The steel push handle of a stair-climbing cart is a 25 mm tube, and its middle needs a comfortable grip with a run button under the fingers. This part is the half that faces the fingers; another half closes it along the tube's middle plane. An M4 screw enters a threaded insert in the tube 44 mm to one side of the centre. The button sits 44 mm to the other side: it has a 10 mm body, which screws into an M10 x 0.75 thread in the tube's wall and so holds that end of the shell, and a 14.8 mm bezel. The tube is straight for 186 mm. Hands push with up to 500 N, gloved, in rain and frost. The need is 600 a year.

A hand wants a full, shaped barrel, and a run of 600 a year, repeated, carries one simple mould. So the shell is moulded in blue ABS and opens straight off the core, with no side slides.

It is 125 mm long. Collars of 41 mm diameter at the ends keep the hand from slipping off; between them it narrows to 37 mm and swells slightly in the middle. The outer wall is 2.5 mm and the inside is hollow, because a solid half of this size would sink as it cools. On the slopes between barrel and collars, though, the wall as drawn thins to 1.4 mm. Before the mould is cut, the core's slopes there must move 3 mm toward the ends, which makes the wall 2.5 mm there too.

The screw and the button each get a tapered post that stands on the tube. Tightening the screw thus clamps 4.5 mm of plastic against steel, and doesn't squeeze the hollow shell. Both seats are sunk about 1.5 mm into the surface. The screw's head has a pocket of 8 mm and the button one of 15 mm, so its bezel, 2 mm high, lies almost flush along the crown of the barrel while its cap stands out to be felt. To either side the barrel falls away, and the bezel's edge stands 1.9 mm proud there.

The model, in CadQuery:

```python
"""Front grip shell."""

import cadquery as cq

handle_d = 25
grip_l, grip_d, grip_waist_d, grip_screw_y, run_button_y = 125, 41, 37, 44, 44
wall = 2.5
CLEAR = {3: 3.4, 4: 4.5, 5: 5.5, 6: 6.6, 8: 9, 10: 10.5}  # clearance holes; tapped holes are drawn at the thread's size

grip_seat_z = grip_waist_d / 2 - 1.5
front_grip_seats = [(-grip_screw_y, CLEAR[4], 8), (run_button_y, 10.4, 15)]


def cone(bottom_r, top_r, height, x, z):
    """An upright cone standing on (x, 0, z)."""
    return cq.Workplane(obj=cq.Solid.makeCone(bottom_r, top_r, height, cq.Vector(x, 0, z), cq.Vector(0, 0, 1)))


def grip_body(inset):
    """The grip, inset all round: a barrel between two collars."""
    x, r, waist = grip_l / 2 - inset, grip_d / 2 - inset, grip_waist_d / 2 - inset
    return (
        cq.Workplane("XY")
        .polyline([(16 - x, waist), (11 - x, r), (3 - x, r), (1 - x, r - 2), (-x, 10), (-x, 0), (x, 0), (x, 10), (x - 1, r - 2), (x - 3, r), (x - 11, r), (x - 16, waist)])
        .threePointArc((0, r - 0.5), (16 - x, waist))
        .close()
        .revolve(180, (0, 0, 0), (1, 0, 0))
    )


def grip_shell(seats):
    """Half of the grip, with a seat on the tube for each (place, hole, head) of seats."""
    part = grip_body(0).cut(grip_body(wall))
    for x, d, head in seats:
        part = (
            part.union(cone(head / 2 + 1.2, head / 2 + 1.6, grip_d / 2 - 5, x, 5))
            .cut(cone(d / 2 + 0.3, d / 2, grip_seat_z - 5, x, 5))
            .cut(cone(head / 2, head / 2 + 0.3, 8, x, grip_seat_z))
        )
    handle = cq.Workplane("YZ").circle(handle_d / 2).extrude(grip_l, both=True)
    return part.intersect(grip_body(0)).cut(handle)


result = grip_shell(front_grip_seats)
```
